The stator core of an eight-pole, three-phase servo motor is a 46 mm pack that also forms the motor's outer wall. Design its sheet.

- Rotor: 70.6 mm across its band, 0.95 T in the gap, 3,000 rpm.
- Winding: 216 turns a phase of 0.85 mm wire, two layers, inserted from the bore.
- Housing behind the pack: cross 126 wide, arms 80 wide with corners of 5 radius, channel roots of 10.5 radius.
- Four M5 tie bolts on a 126 circle, at 30° and every 90°.
- Two 5 mm dowels at (58, -20) and (-58, 20) slide in the finished pack.
- The pack is painted outside and must not stand proud of that housing.
- 20,000 packs a year.

Sheets of 0.5 mm M400-50A make the pack from 92 pieces, or 1.84 million a year, which pays for a progressive die.

A 72 mm bore leaves 0.7 mm round the rotor. I choose 36 slots, 1.5 per pole and phase, between parallel teeth 3.4 mm wide. At a slot pitch of 6.28 mm the teeth carry 0.95 × 6.28/3.4 = 1.75 T, near the useful limit of the steel. Each slot holds 36 wires, 20 mm² of copper in about 54 mm². Its 2 mm mouth lets the wire through.

Behind the slots the iron is narrowest at the dowel holes, 8.9 mm from reamed hole to slot. There it carries at most 0.95 × 35.7/4/8.9 = 0.95 T, so bolts and dowels can pass through the yoke. The outline lies 0.2 mm inside the housing's. The dowel holes are reamed to 5.05 in the welded pack, which removes the sheets' stacking error. Punched at that finished size, they would leave the reamer no stock. The die punches them at 4.6, so that the reamer cuts all round even in a sheet that lies 0.2 mm out of line (2.3 + 0.2 = 2.5 mm, within the reamed radius of 2.525). A 4.8 mm drill, guided by the reamer's jig, goes first and leaves the reamer 0.25 mm of the 0.45.

The part in CadQuery (millimetres):

```python
"""Stator lamination."""

from math import cos, radians, sin
import cadquery as cq

WIDTH, ARM, ARM_R, ROOT_R = 126, 80, 5, 10.5
HALF = WIDTH / 2
CORE_R = 2.5
CLEAR = {3: 3.4, 4: 4.5, 5: 5.5}
TIE_M = 5
TIE_CIRCLE = 126
TIE_ANGLE = 30
DOWEL_AT = (58, -20)
DOWEL_PUNCH = 4.6  # leaves stock for the reamer
SHEET_T = 0.5
STACK_INSET = 0.2
STATOR_BORE, SLOTS, TOOTH_W, SLOT_MOUTH = 72, 36, 3.4, 2
SLOT_TOP, SLOT_FLOOR = 37, 50.5  # the slot's ends are radii


def polar(radius, angle):
    return radius * cos(radians(angle)), radius * sin(radians(angle))


TIES = [polar(TIE_CIRCLE / 2, TIE_ANGLE + 90 * k) for k in range(4)]
DOWELS = [DOWEL_AT, (-DOWEL_AT[0], -DOWEL_AT[1])]


def cross(thickness, inset=0, arm=ARM, root_r=ROOT_R):
    """The body's cross, with rounded tips and roots."""
    far, near = HALF - inset, arm / 2 - inset
    tip, root = max(ARM_R - inset, CORE_R + 1), root_r + inset
    bar = (
        cq.Workplane("XY")
        .box(2 * far, 2 * near, thickness, centered=(True, True, False))
        .edges("|Z")
        .fillet(tip)
    )
    reach = near + 1
    return (
        bar.union(bar.rotate((0, 0, 0), (0, 0, 1), 90))
        .edges("|Z")
        .edges(cq.selectors.BoxSelector((-reach, -reach, -1), (reach, reach, thickness + 1)))
        .fillet(root)
    )


SLOT_ANGLE = 180 / SLOTS
SLOT_SIN = sin(radians(SLOT_ANGLE))
SLOT_R = (SLOT_FLOOR * SLOT_SIN - TOOTH_W / 2) / (1 + SLOT_SIN)


def slot_half_width(x):
    """Half the width of the slot that lies along +X, between parallel teeth."""
    return (x * SLOT_SIN - TOOTH_W / 2) / cos(radians(SLOT_ANGLE))


def slot(top, thickness):
    """A round-bottomed slot along +X, from the radius top outward."""
    centre = SLOT_FLOOR - SLOT_R
    x, y, w = centre - SLOT_R * SLOT_SIN, SLOT_R * cos(radians(SLOT_ANGLE)), slot_half_width(top)
    return (
        cq.Workplane("XY")
        .moveTo(x, y)
        .lineTo(top, w)
        .lineTo(top, -w)
        .lineTo(x, -y)
        .threePointArc((centre + SLOT_R, 0), (x, y))
        .close()
        .extrude(thickness)
    )


slot_tool = slot(SLOT_TOP, SHEET_T).val()
slots = (
    cq.Workplane("XY")
    .polarArray(0, SLOT_ANGLE, 360, SLOTS)
    .eachpoint(lambda loc: slot_tool.moved(loc), True)
)

sheet = (
    cross(SHEET_T, STACK_INSET)
    .faces(">Z")
    .workplane(origin=(0, 0, SHEET_T))
    .hole(STATOR_BORE)
    .cut(slots)
    .polarArray(STATOR_BORE / 2, SLOT_ANGLE, 360, SLOTS)
    .rect(3, SLOT_MOUTH)
    .cutBlind(-SHEET_T)
    .pushPoints(TIES)
    .hole(CLEAR[TIE_M])
    # drilled and reamed to 5.05 through the finished stack, in a jig that is centred in its bore
    .pushPoints(DOWELS)
    .hole(DOWEL_PUNCH)
)

result = sheet
```
